- Closes the battery bay under a toy quadcopter. Opened by hand for each charge.
- Datum: hinge axis, y aft, z up.
- Hinge: 1.5 mm pin between two lugs 11.4 mm apart.
- Bay: 28.3 mm wide outside, its mouth at the hinge, its inner floor at z = 3 and its underside at z = 2.1.
- Cell: 25 × 8.5 mm, 17 g, standing out to y = 7.9. It must stay home with 0.4 to 0.5 mm of play.
- The cell's lead loops behind it to y = 27.4.
- Belly: underside at z = 13.6, 0.9 mm thick. Two windows have outer edges 14.4 mm from the centre and run from y = 14.9 to 24. An opening of 20 × 8 mm between them, centred at y = 21.9, leads air up into the hull.
- It must swing down 100° and stop. A camera housing stands 2.8 mm forward of the axis, 7 to 23 mm below.
- The cell gets warm.
- Yearly need: 100,000.

The cell's end and its lead both need covering, so the door is a tray 29 mm long and not a flat flap. ABS suits it, because the catches have to flex at every charge.

Two slits in each side wall free a tongue 12 mm wide at its root. A barb on top hooks about 0.8 mm over the belly's window edge. The tongue is 0.9 mm thick and 11.6 mm high, so releasing it strains the root by 1.5 × 0.9 × 0.85 / 11.6² = 0.9 %, which ABS bears repeatedly. Both sides must be squeezed together, so one bump does not open the door. Two ribs under the floor stiffen the tongues' roots.

Two ribs inside stop the cell about 0.45 mm behind its end. Three slots in the floor let cool air in, and the warm air rises through the belly's openings. The hinge knuckle is 11 mm wide with a 1.7 mm bore, and its heel meets the bay at 100°. The front rib under the floor is 1.2 mm deep, but the rear one only 0.5 mm. At 1.2 mm the rear rib would clear the camera housing by only 0.1 mm with the door open, and the hinge's 0.1 mm of play lets the door swing about 1.5° further, which is 0.5 mm at that rib, so it would knock on the housing. At 0.5 mm it clears the housing by 0.8 mm and stays free through that swing.

CAD program (build123d, mm):

```python
"""Battery door, drawn about its hinge axis.

The KEEL, FLOOR, BAY, CELL and HINGE places below count from the craft's centre at the seam between its shells,
16.1 mm forward of the hinge axis and 24.6 mm above it.
"""

from functools import cache
from math import cos, radians, sin, tan
from build123d import *

WALL = 0.9
COVE = WALL / 2  # radius in the inside corners of shells and door
KEEL = -11
BAY_FRONT = -19
BAY_REAR = 16
BAY_W = 26.5
BAY_FLOOR = -21.6
BAY_VENTS = 5
BAY_VENT_PITCH = 4.8
BAY_VENT_SIZE = (3.2, 14)
CELL_SIZE = (25, 43, 8.5)
CELL_PLAY = 0.4
CELL_END = BAY_FRONT + CELL_SIZE[1]
HINGE_Y = BAY_REAR + 0.1
HINGE_Z = BAY_FLOOR - 3
KNUCKLE_D = 3.6
KNUCKLE_W = 11
PIN_D = 1.5
DOOR_L = 29
DOOR_R = 2.5
DOOR_DRAFT = 1
DOOR_OPEN = 100
LATCH_Y = 18.3
LATCH_W = 12
LATCH_SLIT = 1.1
LATCH_CATCH = 0.8
BARB_W, BARB_H, BARB_PLAY, DOOR_RIB_PITCH, DOOR_RIB_H = 6, 2.2, 0.1, 3.6, (1.2, 0.5)  # the ribs' depths are front and rear
CUT = Mode.SUBTRACT
FLOOR = KEEL + WALL


def both(x, y):
    return [(x, y), (-x, y)]


def rib(x, y, root, tip, draft=0.6, radius=0):
    """A rib or block along z, x by y at its tip."""
    grow = abs(tip - root) * tan(radians(draft))
    with BuildPart() as block:
        for z, more in ((root, grow), (tip, 0)):
            with BuildSketch(Plane.XY.offset(z)):
                RectangleRounded(x + 2 * more, y + 2 * more, radius + more) if radius else Rectangle(x + 2 * more, y + 2 * more)
        loft(ruled=True)
    return block.part


def corners(part, way):
    """The sharp edges of a solid: its ridges (way 1) or its inside corners (way -1). A room's ridges are its shell's inside corners."""
    sides = {}
    for face in part.faces():
        for edge in face.edges():
            sides.setdefault(edge, []).append((face.normal_at(edge @ 0.5), edge % 0.5))
    return ShapeList(edge for edge, pair in sides.items() if len(pair) == 2 and way * pair[0][0].cross(pair[1][0]).dot(pair[0][1]) > 0.5)


def rounded(block, end, radius=COVE):
    """A block or core with the edge of its top (end 1) or its bottom (end -1) rounded."""
    with BuildPart() as part:
        add(block)
        fillet(part.faces().sort_by(Axis.Z)[-1 if end > 0 else 0].edges(), radius)
    return part.part


def door_side(z):
    """Half the door's outer width at height z, counted from the seam between the shells."""
    return BAY_W / 2 + WALL + (z - BAY_FLOOR + WALL) * tan(radians(DOOR_DRAFT))


DOOR_FLOOR, DOOR_TOP, DOOR_CATCH = BAY_FLOOR - HINGE_Z, KEEL - 0.1 - HINGE_Z, FLOOR + BARB_PLAY - HINGE_Z
DOOR_FRONT = Plane((0, 0, DOOR_FLOOR - WALL), x_dir=(1, 0, 0), z_dir=(0, 1, -tan(radians(3))))


def door_bore():
    return Solid.make_cylinder(PIN_D / 2 + 0.1, KNUCKLE_W, Plane((-KNUCKLE_W / 2, 0, 0), z_dir=(1, 0, 0)))


def tray(wall, top):
    """The door's body up to top, running on past its hinge. With a wall: the room inside."""
    block = rib(BAY_W + 2 * (WALL - wall), DOOR_L + 6 - 2 * wall, top, DOOR_FLOOR - WALL + wall, DOOR_DRAFT, DOOR_R - wall)
    return Pos(0, DOOR_L / 2 - 3) * rounded(block, -1, COVE + WALL - wall)


def door_openings():
    """The slits that free the two latches, and the vents in the floor."""
    with BuildPart() as openings:
        with Locations(*both(BAY_W / 2 + WALL, LATCH_Y)):
            with GridLocations(0, LATCH_W + LATCH_SLIT, 1, 2):
                add(rib(2 * (WALL + COVE) + 0.4, LATCH_SLIT, DOOR_TOP + 1, DOOR_FLOOR, 3))
        with Locations((0, DOOR_L / 2 + 2)):
            with GridLocations(BAY_VENT_PITCH, 0, BAY_VENTS - 2, 1):  # the floor stays whole at the latches' roots
                add(rib(*BAY_VENT_SIZE, DOOR_FLOOR - 2, DOOR_FLOOR, 2, 1))
    return list(openings.part.solids())


@cache
def make_battery_door():
    """About its hinge. Squeezing its sides frees both barbs; the heel meets the bay's floor when the door is wide open."""
    r, toe = KNUCKLE_D / 2, 1.4
    heel = (DOOR_FLOOR - WALL - toe * sin(radians(DOOR_OPEN))) / -cos(radians(DOOR_OPEN))
    neck, shoulder = door_side(HINGE_Z + DOOR_TOP), door_side(HINGE_Z + DOOR_CATCH)
    crest = shoulder + 0.1 + LATCH_CATCH
    with BuildPart() as door:
        add(tray(0, DOOR_TOP))
        add(tray(WALL, DOOR_TOP + 1), mode=CUT)
        split(bisect_by=DOOR_FRONT)
        with Locations(*both(BAY_W / 2 - 1.3, CELL_END + CELL_PLAY + WALL / 2 + 0.1 - HINGE_Y)):  # these ribs push the cell home and keep it there
            add(rib(3.4, WALL, DOOR_FLOOR - 0.1, DOOR_FLOOR + 7))
        fillet([edge for edge in corners(door.part, -1) if edge.center().Z < DOOR_FLOOR + 6], COVE - 0.05)
        add(door_openings(), mode=CUT)
        for way, deep in zip((-1, 1), DOOR_RIB_H):  # two ribs under the floor stiffen the latches' roots; the rear one clears the camera housing when the door is open
            with Locations((0, LATCH_Y + way * DOOR_RIB_PITCH / 2)):
                add(rib(BAY_W + WALL, WALL, DOOR_FLOOR, DOOR_FLOOR - WALL - deep))
        with BuildSketch(Plane.XZ.offset(-LATCH_Y)):
            Polygon((neck - WALL, DOOR_TOP), (neck, DOOR_TOP), (shoulder, DOOR_CATCH), (crest, DOOR_CATCH), (crest, DOOR_CATCH + 0.4),
                    (shoulder - 0.3, DOOR_CATCH + BARB_H), (shoulder - WALL + 0.05, DOOR_CATCH + BARB_H), align=None)
            mirror(about=Plane.YZ)
        extrude(amount=BARB_W / 2, both=True)
        with BuildSketch(Plane.YZ):
            Circle(r)
            Polygon((-toe, -heel), (-0.2, -heel), (r - 0.2, -0.6), (r + 0.1, DOOR_FLOOR - WALL), (0, DOOR_FLOOR - WALL), (0, 0), (-toe - 0.1, -0.6), align=None)
        extrude(amount=KNUCKLE_W / 2, both=True)
        add(door_bore(), mode=CUT)
    return door.part


result = make_battery_door()
```
